- 300 a year, for a benchtop vacuum oven. The tube leads chamber pressure to a dial gauge on the front; nothing flows through it in steady use.
- Positions are from the tube stop in the chamber's fitting, which faces up. The gauge's tube stop faces backward, 74 mm forward and 133.5 mm up, in the same upright plane.
- Both fittings are compression ends for 1/4 in (6.35 mm) tube, with sockets 16 mm deep.
- Insulation reaches 68 mm up, with a 12 mm slit that ends 6 mm behind the tube's axis. The roof is 191 mm up. The space between is free towards the back.
- 40 mm forward stands a frame, open from 71 to 166 mm up.
- The chamber heats to about 300 °C, which lifts its fitting by 1.6 mm while the gauge stays put. This repeats with every run.

The repeated 1.6 mm lift decides the shape. A tube that rose and turned straight to the gauge would have only 74 mm of level length to bend. This one first goes 80 mm back, climbs 50 mm and then runs 154 mm forward. For a given lift, bending stress in a level run falls with the square of its length, so the long run sees about (74 / 154)² = 0.23 of the stress.

The loop uses the free space over the insulation. Its lower run clears the slab by 12 mm, and its upper run lies on the gauge's axis, so the end enters the socket straight. All bends have a 19 mm radius. Between the two at the back, 12 mm stays straight, nearly two tube diameters.

304 tube with a 0.9 mm wall is cut, bent and degreased. Its 4.55 mm bore is ample for a line that only passes on pressure.

The model, in build123d:

```python
"""Gauge tube."""

from build123d import *

AXIS_Z = 352
SKIN = 1.2
NOSE = 68
BORE = 305
WALL = 6
SHELL = BORE + 2 * WALL
SMALL = 6.35
TUBE_WALL = 0.9
TUBE_R = 19
SOCKET = 16
VALVE_Y = (-190, -130, -70)
VALVE_Z = 651
GAUGE_Y = 120
TAP_X, TAP_Y, RUN_Z = 40, (-120, -80, -30, GAUGE_Y), 601
KNEE_X, LOOP_X = (80, 25), 120  # knees in the vent and gas tubes and a loop in the gauge's give as the hot chamber grows
BRANCH_AT = 20
BRANCH_L = 28
VALVE_L = 50
SEAT_AT = 7
CUT = Mode.SUBTRACT
PANEL_X, TAP_Z = SKIN - NOSE, AXIS_Z + SHELL / 2 + SEAT_AT
DROPS = [[(TAP_X, t, TAP_Z), (TAP_X, t, RUN_Z), (PANEL_X + BRANCH_AT, v, RUN_Z),
          (PANEL_X + BRANCH_AT, v, VALVE_Z - BRANCH_L + SOCKET)] for v, t in zip(VALVE_Y, TAP_Y)]
DROPS[:2] = [[*corners[:2], (x, v, RUN_Z), *corners[2:]] for corners, x, v in zip(DROPS, KNEE_X, VALVE_Y)]
DROPS += [[(x, GAUGE_Y, z) for x, z in ((TAP_X, TAP_Z), (TAP_X, RUN_Z), (LOOP_X, RUN_Z), (LOOP_X, VALVE_Z),
                                        (VALVE_L - SOCKET - NOSE, VALVE_Z))]]
d = SMALL
corners = DROPS[3]

with BuildPart() as p:
    with BuildLine() as way:
        FilletPolyline([Vector(c) - Vector(corners[0]) for c in corners], radius=TUBE_R)
    with BuildSketch(Plane((0, 0, 0), z_dir=Vector(corners[1]) - Vector(corners[0]))):
        Circle(d / 2)
        Circle(d / 2 - TUBE_WALL, mode=CUT)
    sweep(path=way.wire())

result = p.part
```
